- Lid of one arm of a binocular microscope head; it carries an eyepiece sleeve.
- Datum: hinge axis, x toward the eye, z 0 on the arm's top.
- Outline of the arm: 24.5 mm radius round the hinge, 21 mm radius round the eye at x 38, joined by a neck 25.6 mm wide.
- Tapped M2 holes in the arm: (42.4, ±16.4) and (-12, ±17.2).
- The sleeve stands on the lid round x 38. Its foot, a ring dovetail 22.5 mm across and 4 mm long, reaches into the lid. Its body, 36.5 mm across, hangs 0.4 mm above the lid's surface.
- The sleeve must shift at least 0.3 mm in any direction, to line up the two eyes' images, and then lock firmly.
- Keeps dust out; wiped with ethanol. 3,000 a year.

This is a flat plate with an odd outline, so it is laser cut from 5052 sheet, then drilled, and painted.

The sleeve is both moved and locked by three M2 set screws, which come in from the lid's edge at 10°, 125° and 270° round the eye. They set the thickness: 4 mm leaves 1 mm of metal above and below a 2 mm thread, and takes the full length of the dovetail. Pressing on the dovetail's cone, the screws also draw the sleeve down.

The hole is 23.3 mm across for a 22.5 mm foot, so the sleeve can shift 0.4 mm each way.

Two of the four lid screws lie 17 mm from the eye's axis, underneath the sleeve's body, where only 0.4 mm is free. They are therefore countersunk, and so are the other two. The set screws pass beside them without cutting into their holes.

The model, in build123d:

```python
"""Upper lid."""

import math
from build123d import *

def sin(angle):
    return math.sin(math.radians(angle))


def cos(angle):
    return math.cos(math.radians(angle))


def polar(radius, angle):
    return radius * cos(angle), radius * sin(angle)


DOWN = (0, 0, -1)
COARSE = {2: 0.4, 3: 0.5, 4: 0.7, 5: 0.8, 6: 1}  # ISO pitches
SINK = 2.24  # ISO 10642 head, in screw diameters


def hole(at, along, d, depth, tap=0, sink=0, ream=False):
    """A drilled hole: depth at full size, the length that is tapped, the countersink's diameter."""
    return dict(at=tuple(at), along=tuple(along), d=d, depth=depth, tap=tap, sink=sink, ream=ream)


ARM_R = 38
KNUCKLE_R = 24.5
POD_R = 21
NECK_HALF = 12.8
LID_T = 4
SWING_GAP = 0.4
POD_SCREW_ANGLE, KNUCKLE_SCREW_ANGLE = 75, 125
POD_SCREWS = [(ARM_R + x, y) for x, y in (polar(17, side * POD_SCREW_ANGLE) for side in (-1, 1))]
KNUCKLE_SCREWS = [polar(21, side * KNUCKLE_SCREW_ANGLE) for side in (-1, 1)]
LID_BORE = 23.3
CENTRING = (10, 125, 270)


def turned(profile):
    with BuildPart() as part:
        with BuildSketch(Plane.XZ):
            Polygon(*profile, align=None)
        revolve(axis=Axis.Z)
    return part.part


def drills(holes):
    """What the holes take away."""
    cutters = []
    for h in holes:
        r = h["d"] / 2
        core = r - COARSE[h["d"]] / 2 if h["tap"] else r
        mouth = [(h["sink"] / 2 + 1, -1), (r, h["sink"] / 2 - r)] if h["sink"] else [(r, -1)]
        threaded = [(r, h["tap"]), (core, h["tap"])] if h["tap"] else []
        cutters.append(Plane(h["at"], z_dir=h["along"]) * turned([(0, -1), *mouth, *threaded, (core, h["depth"]), (0, h["depth"] + 0.6 * core)]))
    return cutters


def lid_outline(upper):
    with BuildSketch() as outline:
        with Locations((ARM_R, 0)):
            Circle(POD_R)
        with Locations((ARM_R / 2, 0)):
            Rectangle(ARM_R, 2 * NECK_HALF)
        if upper:
            Circle(KNUCKLE_R)
        else:
            Circle(KNUCKLE_R + SWING_GAP, mode=Mode.SUBTRACT)
    return outline.sketch


def lid_holes(upper):
    centring = [hole(Vector(ARM_R, 0, LID_T / 2) + polar(POD_R, angle), (*polar(-1, angle), 0), 2, 11.5, tap=10) for angle in CENTRING]
    return [hole((x, y, LID_T), DOWN, 2.4, 5, sink=2 * SINK) for x, y in POD_SCREWS + (KNUCKLE_SCREWS if upper else [])] + centring


upper = True

with BuildPart() as plate:
    extrude(lid_outline(upper), amount=LID_T)
    with Locations((ARM_R, 0)):
        Hole(LID_BORE / 2)
    add(drills(lid_holes(upper)), mode=Mode.SUBTRACT)

result = plate.part
```
